This is the centre piece of a robotic hand's two-axis wrist. It joins forearm and hand, and lets the hand's control sheaths through its middle. The datum is the point where the axes cross, with z along the forearm.

- Forearm pivots on x and hand pivots on y: at each of the four sides, a hardened 4 mm m6 pin, 8 long, lies from 4.8 to 12.8 mm out.
- The pins turn in bushes whose inner ends, 9.35 mm out, guide this part.
- A plastic liner, 9.58 mm outside and 7 long, has a 10.8 mm collar on top and carries nine sheaths along z.
- The hand's front block comes within 7 mm of the centre, except in a 14 mm round recess about y, whose floor lies 9.8 mm out.
- Motion: ±25° about x, ±27° about y.
- Up to 120 N on each pin.
- 50 a year, indoors.

Four pins and a large hole have to share one small block, so I mill it from 6061-T6 and ream every seat.

It is 18.6 mm across, which leaves 0.05 mm to each bush, and 7 mm thick, to match the liner. The passage is reamed to 9.5 mm, so that the liner presses in. The pin holes are reamed to 3.98 mm for a press fit, with 1.5 mm of metal above and below. They break into the passage, so a pin can be driven inward once the liner is out.

The corners are cut off at 45°. Where the hand's front block begins, 7 mm out, the cross then reaches 6.5 mm from the y axis, inside the recess's 7 mm radius. A square block would strike it.

Each pin sits about 4.2 mm deep beyond its chamfer. With 120 N at the middle of the bush, the peak pressure in the aluminium is about 50 MPa, well below yield.

The model, in CadQuery:

```python
"""Wrist cross."""

import cadquery as cq

LEAD_IN = 0.3
CROSS_HALF, CROSS_H, CROSS_BORE = 9.3, 7, 9.5
WRIST_PIN_D = 4

cross = (
    cq.Workplane("XY")
    .box(2 * CROSS_HALF, 2 * CROSS_HALF, CROSS_H)
    .edges("|Z")
    .chamfer(CROSS_HALF - 3.2)
    .faces(">Z")
    .workplane()
    .cskHole(CROSS_BORE, CROSS_BORE + 2 * LEAD_IN, 90)
)

for side in (">X", ">Y", "<X", "<Y"):
    cross = (
        cross.faces(side)
        .workplane(centerOption="CenterOfBoundBox")
        .cskHole(WRIST_PIN_D - 0.02, 4.5, 90, depth=5.5)
    )

result = cross
```
